The finger's push reaches a trumpet valve through this part. Heights are from the top face of the barrel that it screws into, with the valve up.

- Barrel: 12 x 0.5 mm thread, 6 mm deep, 13.5 mm outside.
- A return spring, 10 mm outside, pushes up from inside the barrel with 1.65 to 3.5 N. Its upper end must lie at -0.5 mm.
- The top cap's ceiling is at 3 mm, its outer face at 7 mm, and its hole 6.5 mm across. A felt washer, 14 mm across and 1.5 mm thick, goes between this part and the ceiling as the upward stop.
- The finger button seats at 24 mm, with a 3.5 x 0.6 mm stud, 6 mm long.
- Only the casing below may guide the valve; this part must not rub in the cap.
- A finger may press with 50 N, up to 8.5 mm off the axis.
- Gold plated; three per instrument, 1,200 a year.

Everything here is round and on one axis, so the stem is turned in one piece from free-cutting brass. The lower end is a 12 mm threaded plug, 5 mm long. It is hollowed to 10.3 mm across and 4.5 mm deep, so the spring is centred and ends at -0.5 mm.

A 14.5 mm collar seats on the barrel. It is 1.5 mm thick, which with the felt fills the 3 mm under the cap. The thread ends in a 1.1 mm relief, so the collar seats fully.

Above it the stem is 5.5 mm across and clears the cap's hole by 0.5 mm a side. It ends at 24 mm with a 3.5 mm thread, 7 mm deep for the 6 mm stud. Round that thread the section modulus is about 13.7 mm³. A press of 50 N at 8.5 mm gives 425 / 13.7 = 31 MPa in bending, low for brass.

The model, in CadQuery:

```python
"""Valve stem."""

from math import radians, tan
import cadquery as cq

POINT = 1 / tan(radians(59))  # a drill point's height per mm of radius
CASING_Z1 = 124
RELIEF_W = 1.1
RELIEF_DEPTH = 0.35
STROKE = 16
STEM_D = 5.5
STEM_THREAD = 12
PLUG_L = 5
STEM_DRILLED = 8.5
COLLAR_D, COLLAR_T, POCKET_D, POCKET_L = 14.5, 1.5, 10.3, 4.5
STEM_FELT_T = 1.5
BUTTON_FELT_T = 3
RECESS_DEPTH = 2
BUTTON_THREAD, BUTTON_PITCH, STUD_L = 3.5, 0.6, 6
TOP_CAP_Z = 118.5
TOP_CAP_H = 7.5
BOSS_H = 2
BARREL_Z1 = CASING_Z1 - STEM_FELT_T - COLLAR_T
BUTTON_Z = TOP_CAP_Z + TOP_CAP_H + BOSS_H + STROKE + BUTTON_FELT_T - RECESS_DEPTH


def turned(*corners):
    """A round piece about Z, from the corners (radius, z) of its half section."""
    return cq.Workplane("XZ").polyline(corners).close().revolve(360, (0, 0, 0), (0, 1, 0))


def drilled(d, depth, z):
    """The room that a twist drill leaves, going down from z."""
    return turned((0, z), (d / 2, z), (d / 2, z - depth), (0, z - depth - POINT * d / 2))


plug, top = STEM_THREAD / 2, BUTTON_Z - BARREL_Z1
stem = (
    turned((POCKET_D / 2, -PLUG_L), (plug - 0.3, -PLUG_L), (plug, 0.3 - PLUG_L), (plug, -RELIEF_W), (plug - RELIEF_DEPTH, -RELIEF_W),
           (plug - RELIEF_DEPTH, 0), (COLLAR_D / 2, 0), (COLLAR_D / 2, COLLAR_T), (STEM_D / 2, COLLAR_T), (STEM_D / 2, top),
           (0, top), (0, POCKET_L - PLUG_L), (POCKET_D / 2, POCKET_L - PLUG_L))
    .cut(drilled(BUTTON_THREAD - BUTTON_PITCH, STEM_DRILLED, top))
    .copyWorkplane(cq.Workplane("XY", origin=(0, 0, top)))
    .hole(BUTTON_THREAD, STUD_L + 1)
)

result = stem
```
